- Frames the rangefinder's window in the nose of a small camera drone and closes the opening round it.
- Datum: the nose wall's front face on the centreline; heights are above the ground.
- Wall: 1.2 mm thick, with an opening 36 mm wide from height 53.6 to 65.3. It is split at height 56: the upper half comes down last.
- Window: 42.6 x 11.7 x 1.05 mm, centred at height 59.25, with its back 1.25 mm ahead of the wall.
- Rangefinder: barrels of 9 mm at x -2.5 and 3 mm at x 6.5, both at height 59.25, reach 2.1 mm ahead of the wall. Its case starts 1.8 mm behind the wall's face and is 22 mm wide.
- It sees only handling loads, outdoors, from 0 to 40 °C.
- 50,000 a year.

The split opening can hold the bezel without screws. I give it a spigot 0.1 mm smaller all round than the opening, and an ear on each side that reaches behind the wall, to x 19.6. It drops into the lower half, and the upper half traps it.

It is moulded in PC-ABS. An ear behind a flange would normally need a slide. Here a small window through the flange lets the mould form the ear's front face directly, and the nose window later covers that hole.

The flange is 45.4 x 14.5 mm and overlaps the opening on every side. Its front has a recess 0.75 mm deep for the window, with 0.1 mm of room round the edge. The floor behind is 1.13 mm thick and gives the glue a broad seat. The two holes are 9.3 and 3.3 mm across, so the barrels pass without touching. The flange's edge slopes by 10°, which softens the step and frees it from the tool.

CAD program (build123d, mm):

```python
"""Nose bezel. Built on the nose's front face, y = 0. Two ears behind the wall trap it between frame and upper shell."""

import math
from build123d import *

WALL, THIN = 1.2, 1.0
WINDOW_X, WINDOW_Z = 22.7, (52, 66.5)
NOSE_OPENING, BEZEL_PLAY = (18, 53.6, 65.3), 0.12
BEZEL_EAR = (19.6, 1.5, 55.6, 63.4)  # reach, depth, lower and upper edge
APERTURES, APERTURE_Z = [(-2.5, 9), (6.5, 3)], 59.25  # receiver and laser: x, diameter


def outline(points, inset=0.0):
    """A face through corners (x, y) or (x, y, radius), set in all round."""
    spots = [Vector(p[0], p[1]) for p in points]
    turn = math.copysign(1, sum(a.cross(b).Z for a, b in zip(spots, spots[1:] + spots[:1])))
    corners = []
    for k, spot in enumerate(spots):
        u, v = (spot - spots[k - 1]).normalized(), (spots[(k + 1) % len(spots)] - spot).normalized()
        m, n = Vector(-u.Y, u.X) * turn, Vector(-v.Y, v.X) * turn
        radius = max(points[k][2] - math.copysign(1, u.cross(v).Z * turn) * inset, 0.5) if len(points[k]) > 2 else 0
        corners.append((spot + (m + n) * (inset / (1 + m.dot(n))), radius))
    with BuildSketch() as sketch:
        Polygon(*[(c.X, c.Y) for c, _ in corners[::int(turn)]], align=None)
        for corner, radius in corners:
            if radius:
                fillet(sketch.vertices().sort_by_distance(corner)[0], radius)
    return sketch.face()


def rect(x0, x1, y0, y1, r=0):
    return [(x, y, r) if r else (x, y) for x, y in ((x0, y0), (x1, y0), (x1, y1), (x0, y1))]


def prism(face, z0, z1, taper=0.0, at=None):
    """A face extruded from z0 to z1; it narrows that way by the draft angle, and has its true size at z0, or at the height given."""
    solid = Solid.extrude(face.moved(Pos(0, 0, z0)), (0, 0, z1 - z0))
    if taper:
        sides = [f for f in solid.faces() if abs(f.normal_at().Z) < 0.5]
        solid = solid.draft(sides, Plane.XY.offset(z0 if at is None else at), math.copysign(1, z1 - z0) * taper)
    return solid


def block(x0, x1, y0, y1, z0, z1, taper=0.0, r=0, at=None):
    return prism(outline(rect(x0, x1, y0, y1, r)), z0, z1, taper, at)


def post(x, y, z0, z1, d, taper=0.0):
    """A round post or hole, d across at z0, narrowing toward z1."""
    foot, height = Plane((x, y, z0), x_dir=(0.6, 0.8, 0), z_dir=(0, 0, z1 - z0)), abs(z1 - z0)
    if taper:
        return Solid.make_cone(d / 2, d / 2 - height * math.tan(math.radians(taper)), height, foot)
    return Solid.make_cylinder(d / 2, height, foot)


def along(face, y0, y1, taper=0.0):
    """An (x, z) outline extruded along y."""
    return prism(face, -y0, -y1, taper).moved(Plane.XZ.location)


def post_y(x, z, y0, y1, d, taper=0.0):
    return post(x, z, -y0, -y1, d, taper).moved(Plane.XZ.location)


def pair(*solids):
    return [*solids, *[s.mirror(Plane.YZ) for s in solids]]


def cut(*tools):
    add(tools, mode=Mode.SUBTRACT)


def ear_window():
    """Through it the mould forms the face of an ear; the nose window covers it."""
    reach, depth, low, high = BEZEL_EAR
    return block(NOSE_OPENING[0] - 0.1, reach + 0.1, -3, depth, low - 0.1, high + 0.1)


reach, depth, low, high = BEZEL_EAR
with BuildPart() as bezel:
    add(along(outline(rect(-WINDOW_X, WINDOW_X, *WINDOW_Z, 2)), -BEZEL_PLAY, -2, 10))
    cut(along(outline(rect(-WINDOW_X, WINDOW_X, *WINDOW_Z, 2), 1.3), -1.25, -3))
    spigot = rect(-NOSE_OPENING[0], NOSE_OPENING[0], *NOSE_OPENING[1:])
    add(along(outline(spigot, 0.1), -0.5, 1.4))
    cut(along(outline(spigot, 0.1 + WALL), -BEZEL_PLAY, 2))
    add(pair(block(NOSE_OPENING[0] - 0.1 - WALL, reach, 1, depth + THIN, low, high)))
    cut(*pair(ear_window()), *[post_y(x, APERTURE_Z, -3, 3, d + 0.3) for x, d in APERTURES])

result = bezel.part
```
